To draw a 2.4 kg battery out of an underwater vehicle, the crew needs a handle that folds flat against the battery's end and takes a pull of 30 N. It swings by 90 degrees in a groove 3.6 mm wide and 3.6 mm deep, which crosses the underside of an 18 mm disc screwed to the battery. Folded down, it must lie inside the window of a strap: 38 mm wide, with a round lower end 33 mm below the pivot. It stays in salt water for years. Yearly need: 1,500.

A bent wire fills the window with finger room and needs no pivot pin, because its own straight bar turns in the groove. Stainless 316 resists the salt, and wire of 2.5 mm turns freely in 3.6 mm.

The shape is a D. The bar runs into two 5 mm corners, short legs and a half-round bow of 16 mm radius. Outside it measures 34.5 mm across and reaches 31.3 mm below the pivot, so when centred it keeps about 1.8 mm to the window at the sides and below. Nothing holds it centred: the bar can slide 2 mm sideways before a corner reaches the disc's edge, and a leg then overlaps the strap. The opening is 29.5 mm wide.

So the ring as drawn misses the window unless the crew centres it by hand as the strap is shut. RING_BOW must come down from 16 to 14 mm. The corners then start at the disc's edge, and each leg has 3.75 mm to the window when centred. The groove's 1.1 mm of play lets a corner in by 2.8 mm at most, so the legs stay inside. The opening shrinks to 25.5 mm, which still takes a finger.

The wire's ends meet in the middle of the bar with a 0.4 mm gap. The disc covers them, so no weld is needed and no end can catch a glove.

At 30 N each leg pulls with 15 N, 7 mm outside the disc's edge: 105 N mm on 1.53 mm³, or 68 MPa. With the ring slid 2 mm aside, one leg stands 9 mm outside: 135 N mm, or 88 MPa. Soft 316 yields at about 205 MPa.

CAD program (FreeCAD, mm):

```python
"""Pull ring. A wire D-ring whose straight bar lies in the groove under the disc; it hangs toward -Y."""

import math

import FreeCAD as App
import Part
from FreeCAD import Vector

RING_WIRE = 2.5
RING_BOW = 16
RING_CORNER = 5
RING_LEG = 9
RING_GAP = 0.2

x, y = RING_BOW - RING_CORNER, -RING_CORNER - RING_LEG
corner_mid = RING_CORNER * math.sqrt(0.5)
bow_mid = RING_BOW * math.sqrt(0.5)

path = Part.Wire([
    Part.LineSegment(Vector(RING_GAP, 0, 0), Vector(x, 0, 0)).toShape(),
    Part.Arc(
        Vector(x, 0, 0),
        Vector(x + corner_mid, -RING_CORNER + corner_mid, 0),
        Vector(RING_BOW, -RING_CORNER, 0),
    ).toShape(),
    Part.LineSegment(Vector(RING_BOW, -RING_CORNER, 0), Vector(RING_BOW, y, 0)).toShape(),
    Part.Arc(
        Vector(RING_BOW, y, 0),
        Vector(bow_mid, y - bow_mid, 0),
        Vector(0, y - RING_BOW, 0),
    ).toShape(),
    Part.Arc(
        Vector(0, y - RING_BOW, 0),
        Vector(-bow_mid, y - bow_mid, 0),
        Vector(-RING_BOW, y, 0),
    ).toShape(),
    Part.LineSegment(Vector(-RING_BOW, y, 0), Vector(-RING_BOW, -RING_CORNER, 0)).toShape(),
    Part.Arc(
        Vector(-RING_BOW, -RING_CORNER, 0),
        Vector(-x - corner_mid, -RING_CORNER + corner_mid, 0),
        Vector(-x, 0, 0),
    ).toShape(),
    Part.LineSegment(Vector(-x, 0, 0), Vector(-RING_GAP, 0, 0)).toShape(),
])
profile = Part.Wire([Part.makeCircle(RING_WIRE / 2, Vector(RING_GAP, 0, 0), Vector(1, 0, 0))])
ring = path.makePipeShell([profile], True, False)

result = ring
Part.show(result)
```
